Behind the dark visor of a robot's head, one part holds everything that makes up the face. Positions are (x, z) from the middle of the head's tilt axis.

- Behind it: two carrier tabs, 42 mm high and reaching x = ±89, with M3 nuts at (±72, 0).
- The head's front shell has bosses at (±83, ±14); their 3.5 mm screws come from behind the tabs.
- Display: 121 × 76 mm, 150 g, centred at (0, 3), M3 holes 70 × 56 apart.
- Camera: 32 × 28 mm, centred at (0, 58), M3 holes 24 apart.
- Lamp board: 76 × 26 mm, centred at (0, -50), holes 66 apart, held 8 mm in front of the tabs; its sockets, within 54 × 12 mm, are plugged from behind.
- Display and camera leads leave at the back.
- Room: the shell leaves ±90 mm in height at the middle and ±40 at x = ±89.
- 1,000 a year.

All three units face forward and all leads go back, so a single flat plate with windows is enough. It is laser-cut from 2 mm aluminium with no bends, and a change of display would need only a new cutting file.

The outline is 178 mm wide and 130 high. It is widest at the tabs and narrows above and below, where the head's shell curves in. Corners are rounded to 4 mm.

Three windows pass the leads: 40 × 22 mm behind the display, 13 × 10 behind the camera and 54 × 12 for the lamp board's sockets. Display and camera are screwed from behind through 3.4 mm holes. The lamp board stands on two 8 mm standoffs pressed into 4.2 mm holes.

Two screws at (±72, 0) hold the plate to the tabs, so the whole face can be built on the bench. The four 4 mm holes at (±83, ±14) let the shell's screws through, and these clamp shell, plate and tabs together.

The part in FreeCAD (millimetres):

```python
"""Face plate, drawn lying flat: y is the brief's z, up from the tilt axis, and z runs forward from the tabs' front face."""

import FreeCAD as App
import Part
from FreeCAD import Vector

UP = Vector(0, 0, 1)
SIDES = (-1, 1)
CLEAR = {3: 3.4, 4: 4.5, 5: 5.5, 6: 6.6}  # clearance holes, ISO 273
CLINCH = {3: (4.2, 6.3, 1.5), 4: (5.4, 7.9, 2), 5: (6.4, 8.7, 2)}  # self-clinching nuts: shank, body, height


def pairs(x, *ys):
    """Places to the left and the right of the middle."""
    return [(s * x, y) for y in ys for s in SIDES]


CARRIER_T = 2
CARRIER_H = 42
HEAD_FRONT_SCREWS = pairs(83, -14, 14)
FACE_SCREWS = pairs(72, 0)
DISPLAY_Z = 3
DISPLAY_HOLES = (70, 56)
CAMERA_Z = 58
CAMERA_HOLES = 24
FACE_BOARD_Z = -50
FACE_BOARD_HOLES = 66
FACE_SOCKETS = (54, 12)


def grid(w, h, x=0, y=0):
    return [(x + a * w / 2, y + b * h / 2) for a in SIDES for b in SIDES]


def holes(d, places, way=UP, deep=20):
    """Round cutters along way, centred on each place."""
    return [Part.makeCylinder(d / 2, deep, Vector(x, y, 0) - way * (deep / 2), way) for x, y in places]


def round_corners(shape, r):
    """Fillet the upright edges."""
    return shape.makeFillet(r, [e for e in shape.Edges if e.BoundBox.ZLength > CARRIER_T / 2])


def window(w, h, r, y):
    """Cutter for a rounded opening, centred on x = 0."""
    return round_corners(Part.makeBox(w, h, CARRIER_T + 2, Vector(-w / 2, y - h / 2, -1)), r)


DISPLAY_SCREWS, CAMERA_SCREWS = grid(*DISPLAY_HOLES, 0, DISPLAY_Z), pairs(CAMERA_HOLES / 2, CAMERA_Z)
FACE_BOARD_SCREWS = pairs(FACE_BOARD_HOLES / 2, FACE_BOARD_Z)

half = [(41, FACE_BOARD_Z - 10), (46, -32), (89, -CARRIER_H / 2), (89, CARRIER_H / 2), (44, 38), (18, CAMERA_Z + 12)]
points = half + [(-x, y) for x, y in half[::-1]]
outline = Part.makePolygon([Vector(x, y, 0) for x, y in points + points[:1]])
plate = round_corners(Part.Face(outline).extrude(Vector(0, 0, CARRIER_T)), 4)

windows = [
    window(40, 22, 4, DISPLAY_Z),
    window(13, 10, 2, CAMERA_Z),
    window(*FACE_SOCKETS, 2, FACE_BOARD_Z),
]
plate = plate.cut(windows + holes(4, HEAD_FRONT_SCREWS) + holes(CLEAR[3], FACE_SCREWS + DISPLAY_SCREWS + CAMERA_SCREWS) + holes(CLINCH[3][0], FACE_BOARD_SCREWS))

result = plate
Part.show(result)
```
